Where a satellite mechanism's connector comes out through the end wall of its cover, dust must be kept out. The connector sits in a metal block on the baseplate. The block has an upright shoulder, 48 mm wide and 21 mm high, with 3 mm radii on its top corners. A nose in the middle of this shoulder, 42 wide and 18 high with the same radii, passes out through a notch in the wall. Heights are from the baseplate.

When the cover is pushed home, its wall stops 1 mm in front of the shoulder. Design the seal for that gap. Another seal, 1.5 mm thick before it is squeezed, lies on the baseplate and passes under this place. The block and the wall's lower edge both press it down to 1 mm.

The cover is thin sheet and slides the last 1 mm by hand, so the seal must yield easily. It sees vacuum and swings of 50 K. We build eight a year.

Solid rubber would push hard on a thin wall, so this is closed-cell silicone sponge. A 1.5 mm sheet in a 1 mm gap is squeezed by a third, which takes up small errors of the wall and still needs little force. In vacuum plain silicone gives off oils that settle on nearby surfaces, so the sponge and its adhesive must be low-outgassing grades.

The shape is an arch, cut flat by laser. It covers the shoulder round the nose: 3 mm wide at both sides and across the top, with the shoulder's 3 mm corner radii. The opening is exactly the nose's size, so the nose itself places the gasket while it is bonded to the shoulder.

The two legs end 1.5 mm above the baseplate, where the other seal's free surface lies. So they don't ride up on it. But the shape alone doesn't keep dust out: the block already holds the seal down to 1 mm beside each leg when the gasket is fitted, and the wall then does so in front, so up to 0.5 mm would be open under each leg. So each leg's end is bonded to the base seal with silicone adhesive over its full 3 by 1.5 mm, and this sets before the cover goes on. The adhesive fills the gap that the block makes. When the wall then presses the seal down in front, the soft sponge stretches with the bond and doesn't part from the leg. The adhesive has no shape of its own in the model; comments there name the bond and the low-outgassing grades. The bottom stays open, because the base seal closes that side.

The model, in build123d:

```python
"""Connector gasket."""

from build123d import *

GASKET_T = 1.5
SOCKET_W = 48
SOCKET_H = 21
SOCKET_R = 3
NOSE_W = 42
NOSE_H = 18


def socket_outline(width=SOCKET_W, top=SOCKET_H, bottom=0):
    with BuildSketch(Plane.YZ) as face:
        with Locations((0, bottom)):
            Rectangle(width, top - bottom, align=(Align.CENTER, Align.MIN))
        fillet(face.vertices().group_by(Axis.Y)[-1], SOCKET_R)
    return face.sketch


def nose_outline(play=0):
    return socket_outline(NOSE_W + 2 * play, NOSE_H + play)


# Closed-cell silicone sponge, bonded to the shoulder with silicone adhesive, both of low-outgassing grades.
# The same adhesive bonds the legs' ends to the base seal and fills the gap there; it sets before the cover goes on.
with BuildPart() as gasket:
    extrude(socket_outline(bottom=GASKET_T), GASKET_T)
    extrude(nose_outline(), GASKET_T, mode=Mode.SUBTRACT)

result = gasket.part
```
